On the outside of a painted cupboard door, the wood round the keyhole needs protection from the key, and the key needs guiding at this end. With the key's axis as datum, the stile's flat face runs 19.5 mm toward the panel and 49.5 mm toward the door's edge, and its hole is 8 mm round with a 6 mm slot reaching 14 mm down. The key has a 6.5 mm stem and a bit 3.5 mm thick that reaches 12 mm down, and its collar stops 4.5 mm short of the wood; the stile is 20 mm thick, and 60 plates are needed a year, indoors, without press tools.

The plate takes the wear, so its hole is tighter than the one in the wood: 7.2 mm round for the stem, and a 4.4 mm slot that ends 13 mm down, just past the bit.

It is 2 mm DC01, laser-cut, which leaves about 2.5 mm under the key's collar. The screws are countersunk, so nothing stands up to catch the key or the fingers.

The narrow side is toward the panel. A tall diamond with 5 mm rounded corners fits there, about 35 mm wide and 69 mm high, and still has wood to screw into above and below the hole. Its centre lies 4 mm below the key's axis, close to the middle of the keyhole.

The two 3 mm screws stand 24 mm above and below that centre. There the diamond still leaves about 4 mm of metal beside each countersink, and the lower screw is 15 mm from the slot's end.

The model, in CadQuery:

```python
"""Keyhole plate."""

import cadquery as cq

SHEET = 2
BIT_R = 12
KEYHOLE_D = 7.2
KEYHOLE_W = 4.4
PLATE_W, PLATE_H, PLATE_Y, PLATE_SCREW, PLATE_R = 36, 84, -4, 24, 5  # keyhole plate
CLEAR = 3.2
SINK = 6


def both(size):
    return -size / 2, size / 2


def keyhole(d, w, reach):
    """A round hole with a slot below it."""
    return (
        cq.Workplane("XY")
        .circle(d / 2)
        .extrude(SHEET)
        .center(0, -reach / 2)
        .slot2D(reach, w, 90)
        .extrude(SHEET)
    )


plate = (
    cq.Workplane("XY", origin=(0, PLATE_Y, 0))
    .polyline([(PLATE_W / 2, 0), (0, PLATE_H / 2), (-PLATE_W / 2, 0), (0, -PLATE_H / 2)])
    .close()
    .extrude(SHEET)
    .edges("|Z")
    .fillet(PLATE_R)
    .cut(keyhole(KEYHOLE_D, KEYHOLE_W, BIT_R + 1))
    .faces(">Z")
    .workplane(origin=(0, PLATE_Y, SHEET))
    .pushPoints([(0, y) for y in both(2 * PLATE_SCREW)])
    .cskHole(CLEAR, SINK, 90)
)

result = plate
```
